To shut a dust lid by itself, this spring must give at least 60 N mm about the hinge with the lid closed, and survive the lid being opened 95 degrees. It sits round a 4 mm hinge pin, in a seat 22 mm long. Inside the lid, the roof passes 7.5 mm above the pin's axis and rises 11 degrees toward the front; the block's wall stands 6.5 mm in front of the axis, 1 degree off upright. One end has to push the lid's roof up behind the pin, and the other has to bear on that wall below the pin. Rain and mud reach it, and the yearly need is 5,000.

Torque about a pin in a short seat suggests a torsion spring, coiled from 301 stainless wire because it gets wet. Wire of 1.2 mm on a mean radius of 3.1 mm leaves a 5.0 mm bore, so the coils can tighten without gripping the 4 mm pin.

Just over 15 turns at 1.3 mm pitch take about 21 mm of the seat. The 0.1 mm gaps give the coils room to grow in length as they wind up.

Both legs are straight and 7.5 mm long. One runs back and up to the roof, the other down and forward to the wall, so neither needs a hook or a hole.

The rate is about 64 N mm per radian. Wound with 65 degrees of preload, the spring gives 73 N mm shut. The model shows it in that state: the free coil must be made with 65 degrees less wrap, about 14.9 turns, or it would lie slack under the shut lid. Fully open it reaches 180 N mm, a nominal 1,060 MPa in the wire.

The model, in CadQuery:

```python
"""Right lid spring, wound as it sits with the lid shut. Its free coil has 65 degrees less wrap."""

from math import asin, atan2, cos, degrees, hypot, radians, sin
import cadquery as cq

DRAFT = 1
TAIL = 10.5
TAIL_H = 5
LID_SLOPE = 11
LID_WALL = 2.5
HINGE_DROP = 3
BAY_WALL = 6.5
COIL_WIRE, COIL_R, COIL_PITCH, COIL_TURNS = 1.2, 3.1, 1.3, 15
LEG = 7.5


def swing_to(wall, arm, offset):
    """The angle through which an arm, parallel to a wall and offset toward it from the axis, turns until its tip meets it."""
    return degrees(asin(wall / hypot(arm, offset)) - atan2(offset, arm))


ROOF_OVER_PIN = (TAIL_H + HINGE_DROP) * cos(radians(LID_SLOPE)) + TAIL * sin(radians(LID_SLOPE)) - LID_WALL
LEG_SPLAY = swing_to(ROOF_OVER_PIN - COIL_WIRE / 2, LEG, COIL_R) - LID_SLOPE
COIL_WRAP = round(360 * COIL_TURNS + 90 + DRAFT - LEG_SPLAY - swing_to(BAY_WALL - COIL_WIRE / 2, LEG, COIL_R), 1)


def coil_path(hand):
    """The lid's leg, the coils and the block's leg. hand is 1 for the spring that winds toward +y, -1 for the other."""
    axis = cq.Location(
        cq.Plane(origin=(0, 0, 0), xDir=(sin(radians(LEG_SPLAY)), 0, cos(radians(LEG_SPLAY))), normal=(0, hand, 0))
    )
    step = COIL_WRAP / COIL_TURNS
    rise = COIL_PITCH * step / 360

    def along(k):
        """The frame on the coil's axis after k cuts, its x toward the wire."""
        return axis * cq.Location((0, 0, k * rise), (0, 0, 1), hand * k * step)

    def leg(frame, start, end):
        """A straight leg, tangent to the coil in the frame."""
        ends = [cq.Vector(*(frame * cq.Location((COIL_R, hand * y, 0))).toTuple()[0]) for y in (start, end)]
        return cq.Edge.makeLine(*ends)

    coil = cq.Wire.makeHelix(COIL_PITCH, rise, COIL_R, lefthand=hand < 0).Edges()[0]
    cuts = [coil.moved(along(k)) for k in range(COIL_TURNS)]
    return cq.Wire.assembleEdges([leg(along(0), -LEG, 0), *cuts, leg(along(COIL_TURNS), 0, LEG)])


hand = 1

path = coil_path(hand)
result = (
    cq.Workplane(cq.Plane(origin=path.positionAt(0), normal=path.tangentAt(0)))
    .circle(COIL_WIRE / 2)
    .sweep(path, transition="transformed")
)
```
